Behind the wearer's waist sits a pod with battery and main board. This is its front half, which hangs on the waist frame. Datum: the pod's middle at its seam; x right, y up, z backward.

- Frame: a band 40 high and 6 thick, with its back at z = -18 and its middle at y = -23. Four M4 screws come from the front at x ±22, y -49 and 3, through lugs that reach at most x ±44 and 32 above and below the band's middle.
- Rear cover: M3 screws from the front at (±67.5, 92) and (±66, -62). The seam leans 3 degrees.
- Board: underside at z = -7, screws 96 x 54 apart about (0, -40).
- Battery holders: at z = -12, screws at x ±65, y 18 and 77.
- A cable with its plug, within 20 x 8, leaves below the band on each side. There a cover, screwed to the frame's front, lies over it, out to x ±72 and down to y -58.
- Charging socket, M8 thread, underneath.
- Harness ring, 3 mm wire and 28 inside, at the top: 40 N upward.
- UL 94 V-0; sweat and rain. 400 a year.

A battery enclosure with this many seats is best moulded in one piece: PC-ABS V0, walls 2 thick, 26 deep.

The band lies in a recess 41 high, so it doesn't stand out toward the wearer's back. The recess widens round the lugs. Behind its floor, four 9 mm bosses take M4 inserts in blind holes 7.3 deep, which keeps water out there.

Bosses carry board and battery at their heights, cored for tapping screws. The cover's screws sit in wells from the front, and a 2 mm lip enters the cover along the seam.

Two windows, 22 x 9, let the cables leave with their plugs on. They stay open: the frame's covers shield them from rain but stand up to 1 mm off the pod, so they don't seal them. What gets in runs down to the drain.

The ring hangs on a 6 mm post inside, and a rib leads its pull into the top wall, so the seam doesn't carry it. It passes the rim in two notches, to be filled with sealant.

The socket's 8.2 hole and a 2 mm drain in the underside are drilled afterwards, since they lie across the mould's opening.

The model, in CadQuery:

```python
"""Pod base."""

import math
import cadquery as cq

WALL = 2
DRAFT = 1
FRAME_BACK_Y = -164
FRAME_H = 40
FRAME_Z = 422
MOUNT_X, MOUNT_Z, MOUNT_EDGE, MOUNT_ROOT, CHANNEL_SCREW_X = 22, 26, 6, 4, 34  # lugs above and below the band take these screws
POD_Y, POD_Z, POD_LEAN = -182, 445, 3
POD_HALF, POD_UP, POD_DOWN, POD_FULL = 94.5, 128, 95, (2.9, 3.3)
POD_DRAFT, POD_BASE_DEEP, POD_BASE_EDGE = 4.5, 26, 13
POD_LIP = 2
POD_WINDOW, POD_DRAIN = (47.5, 69.5, -55.5, -46.5), (14, 2.5, 2)  # a loom's plug passes the window; drain: x, depth and diameter
POD_SCREWS = [(s * x, y) for x, y in ((67.5, 92), (66, -62)) for s in (-1, 1)]
POD_BOSS_DEEP = 12
POD_WELL_D = 8
POD_RING_R, POD_RING_WIRE, POD_RING_Y = 15.5, 3, 125
RING_NOTCH_W = 4.8
RING_POST_D = 6
RING_POST_TOP = 2
MAIN_BOARD_Y = -40
MAIN_BOARD_Z = -7
MAIN_BOARD_HOLES = (96, 54)
CELL_L = 65
CELL_Y = 15
CELL_Z = -12
HOLDER_L = 10
HOLDER_END = 2
HOLDER_SCREW_X = 65
JACK_DEEP, JACK_HOLE = 8, 8.2  # M8 socket under the pod


def sin(a):
    return math.sin(math.radians(a))


def cos(a):
    return math.cos(math.radians(a))


def tan(a):
    return math.tan(math.radians(a))


def spread(count, first=0):
    return [first + 360 * k / count for k in range(count)]


def outline(corners):
    """A closed wire from corners (x, y) or (x, y, radius)."""
    wire = cq.Wire.makePolygon([cq.Vector(*c[:2]) for c in corners], close=True)
    for x, y, radius in (c for c in corners if len(c) > 2 and c[2]):
        corner = min(wire.Vertices(), key=lambda v: math.hypot(v.X - x, v.Y - y))
        wire = wire.fillet2D(radius, [corner])
    return wire


def pegs(d, z0, z1, at, draft=0):
    """Pegs or holes along Z: d holds at z0, and the draft narrows them toward z1."""
    long, way = abs(z1 - z0), cq.Vector(0, 0, z1 - z0)
    bases = [cq.Vector(x, y, z0) for x, y in at]
    if draft:
        solids = [cq.Solid.makeCone(d / 2, d / 2 - long * tan(draft), long, b, way) for b in bases]
    else:
        solids = [cq.Solid.makeCylinder(d / 2, long, b, way) for b in bases]
    return cq.Workplane().newObject(solids)


def prism(corners, z0, z1, draft=0):
    """An outline raised from z0 to z1; the draft narrows it toward z1."""
    wire, way = outline(corners).moved(cq.Location((0, 0, z0))), cq.Vector(0, 0, z1 - z0)
    if not draft:
        return cq.Workplane(obj=cq.Solid.extrudeLinear(wire, [], way))
    end = wire.offset2D(-abs(z1 - z0) * tan(draft), "intersection")[0].moved(cq.Location(way))
    return cq.Workplane(obj=cq.Solid.makeLoft([wire, end]))


def rectangle(x0, x1, y0, y1, radius=0):
    return [(x0, y0, radius), (x1, y0, radius), (x1, y1, radius), (x0, y1, radius)]


POD_MOUNT = [(x, z) for x in (-MOUNT_X, MOUNT_X) for z in (-MOUNT_Z, MOUNT_Z)]
POD_SEAM = cq.Location((0, 0, 0), (1, 0, 0), -POD_LEAN)
RECESS_Z, RECESS_Y = POD_Y - FRAME_BACK_Y, FRAME_Z - POD_Z
POD_INSERTS = [(x, RECESS_Y + z) for x, z in POD_MOUNT]
MAIN_BOARD_SCREWS = [(s * MAIN_BOARD_HOLES[0] / 2, MAIN_BOARD_Y + t * MAIN_BOARD_HOLES[1] / 2) for s in (-1, 1) for t in (-1, 1)]
HOLDER_YS = (CELL_Y - HOLDER_END + HOLDER_L / 2, CELL_Y + CELL_L + HOLDER_END - HOLDER_L / 2)
HOLDER_SCREWS = [(s * HOLDER_SCREW_X, y) for s in (-1, 1) for y in HOLDER_YS]
JACK_AT = POD_SEAM * cq.Location((0, -POD_DOWN, 0), (1, 0, 0), 90 + POD_DRAFT) * cq.Location((0, -JACK_DEEP, 0))
DRAIN_AT = JACK_AT * cq.Location((POD_DRAIN[0], JACK_DEEP - POD_DRAIN[1], 0))
POD_RING_AT = POD_SEAM * cq.Location((0, POD_RING_Y, -POD_RING_WIRE / 2 - 0.1))
RING_POST = (POD_RING_AT * cq.Location((0, (POD_RING_WIRE + RING_POST_D) / 2 + 0.2 - POD_RING_R, 0))).toTuple()[0]


def pod_section(inset, z):
    """The pod's egg-like outline, that far inside its rim; it grows squarer toward the front."""
    points = []
    for a in spread(48, -90):
        high, power = (POD_UP, POD_FULL[0]) if sin(a) > 0 else (POD_DOWN, POD_FULL[1])
        power += inset / (400 if sin(a) > 0 else 80)
        r = (abs(cos(a)) ** power + abs(sin(a)) ** power) ** (-1 / power)
        points.append(cq.Vector((POD_HALF - inset) * r * cos(a), (high - inset) * r * sin(a), z))
    edge = cq.Edge.makeSpline(points, periodic=True, parameters=list(range(49)))
    return cq.Wire.assembleEdges([edge]).moved(POD_SEAM)


def pod_profile(upright, radius, lean, slope, wall, past):
    """(inset, depth) along a wall that rises with draft, turns over a round edge to that lean, and goes on straight."""
    arc = radius * math.radians(lean - POD_DRAFT)
    total, rows = past + upright + arc + slope, []
    count = round(total / 3)
    for k in range(count + 1):
        s = total * k / count - past
        a = POD_DRAFT + math.degrees(min(max(s - upright, 0), arc) / radius)
        first, last = min(s, upright), max(s - upright - arc, 0)
        rows.append((first * sin(POD_DRAFT) + radius * (cos(POD_DRAFT) - cos(a)) + last * sin(lean) + wall * cos(a),
                     first * cos(POD_DRAFT) + radius * (sin(a) - sin(POD_DRAFT)) + last * cos(lean) - wall * (sin(a) - sin(POD_DRAFT) * (s <= upright))))
    return rows


def pod_base_body(wall=0):
    lean = 76
    upright = (POD_BASE_DEEP - POD_BASE_EDGE * (sin(lean) - sin(POD_DRAFT))) / cos(POD_DRAFT)
    rows = pod_profile(upright, POD_BASE_EDGE, lean, 0, wall, (POD_LIP + 1) * bool(wall))
    return cq.Workplane(obj=cq.Solid.makeLoft([pod_section(inset, -deep) for inset, deep in rows]))


def pod_lip(inset, z0, z1):
    return cq.Workplane(obj=cq.Solid.makeLoft([pod_section(inset + z * tan(POD_DRAFT), z) for z in (z0, z1)]))


def boss_end(y):
    return round(-y * tan(POD_LEAN) - POD_BOSS_DEEP, 1)


def ring_notch():
    return prism(rectangle(-RING_NOTCH_W / 2, RING_NOTCH_W / 2, -6, 8), -POD_RING_WIRE / 2 - 0.25, 6, -POD_DRAFT)


def ring_notches():
    """Where the hanging ring passes through the base's rim."""
    notch = ring_notch().val()
    return cq.Workplane().newObject([notch.moved(POD_RING_AT * cq.Location((s * POD_RING_R, 0, 0))) for s in (-1, 1)])


def lug_recess(more):
    """The outline round the frame's lugs, with that much to spare."""
    x, y = CHANNEL_SCREW_X + MOUNT_EDGE + MOUNT_ROOT + 0.5 + more, MOUNT_Z + MOUNT_EDGE + 0.5 + more
    return rectangle(-x, x, RECESS_Y - y, RECESS_Y + y, 3 + more)


def pod_base_moulding():
    half = FRAME_H / 2 + 0.5
    base = pod_base_body().union(pod_lip(1.15, -1, POD_LIP)).cut(pod_base_body(WALL))

    # the band lies in a recess across the front, whose walls end in a collar
    collar = [(POD_HALF - 4.7, RECESS_Y - half - WALL), (POD_HALF - 2.2, RECESS_Y, 150), (POD_HALF - 1.8, RECESS_Y + half + WALL)]
    base = base.union(prism(collar + [(-x, *rest) for x, *rest in collar[::-1]], RECESS_Z + WALL, RECESS_Z - 5.2, 2))

    # bosses and wells
    deep = -POD_BASE_DEEP - 10
    bosses = (
        pegs(6, MAIN_BOARD_Z, deep, MAIN_BOARD_SCREWS, -0.5)
        .union(pegs(6, CELL_Z, deep, HOLDER_SCREWS, -0.5))
        .union(pegs(9, RECESS_Z + 9, RECESS_Z, POD_INSERTS, -DRAFT))
    )
    for x, y in POD_SCREWS:
        bosses = bosses.union(pegs(POD_WELL_D + 3, boss_end(y), deep, [(x, y)], -DRAFT))
    bosses = (
        bosses
        .union(prism(rectangle(-POD_HALF, POD_HALF, RECESS_Y - half - WALL - 0.05, RECESS_Y + half + WALL + 0.05), RECESS_Z + WALL, deep, -DRAFT))
        .union(prism(lug_recess(WALL), RECESS_Z + WALL, deep, -DRAFT))
        .cut(pegs(2.4, MAIN_BOARD_Z, deep, MAIN_BOARD_SCREWS, 0.6))
        .cut(pegs(2.4, CELL_Z, deep, HOLDER_SCREWS, 0.6))
    )
    _, y, z = RING_POST  # one rib carries the ring, the other leads its pull into the top wall
    bosses = (
        bosses
        .union(pegs(RING_POST_D, z + RING_POST_TOP, deep, [(0, y)], -0.5))
        .union(prism(rectangle(-0.6, 0.6, y - 8, y), z - POD_RING_WIRE / 2, deep, -0.5))
        .union(prism(rectangle(-0.6, 0.6, y, POD_UP + 2), z, deep, -0.5))
        .cut(pegs(2.4, z + RING_POST_TOP, deep, [(0, y)], 0.6))
        .intersect(pod_base_body(WALL - 0.5))
    )

    base = (
        base.union(bosses)
        .cut(prism(rectangle(-POD_HALF - 9, POD_HALF + 9, RECESS_Y - half, RECESS_Y + half), RECESS_Z, RECESS_Z - 15, -2))
        .cut(prism(lug_recess(0), RECESS_Z, RECESS_Z - 15, -2))
        .cut(pegs(5, RECESS_Z, RECESS_Z + 7.3, POD_INSERTS))
    )
    x0, x1, y0, y1 = POD_WINDOW
    for s in (-1, 1):
        base = base.cut(prism(rectangle(s * x0, s * x1, y0, y1, 2), RECESS_Z, -POD_BASE_DEEP - 2))
    for x, y in POD_SCREWS:
        base = base.cut(pegs(POD_WELL_D, boss_end(y) - 2, deep, [(x, y)], -DRAFT))
        base = base.cut(pegs(3.4, boss_end(y) - 3, boss_end(y) + 1, [(x, y)]))
    return base.cut(ring_notches())


result = (
    pod_base_moulding()
    .cut(cq.Workplane(cq.Plane(JACK_AT)).cylinder(8, JACK_HOLE / 2))
    .cut(cq.Workplane(cq.Plane(DRAIN_AT)).cylinder(8, POD_DRAIN[2] / 2))
)
```
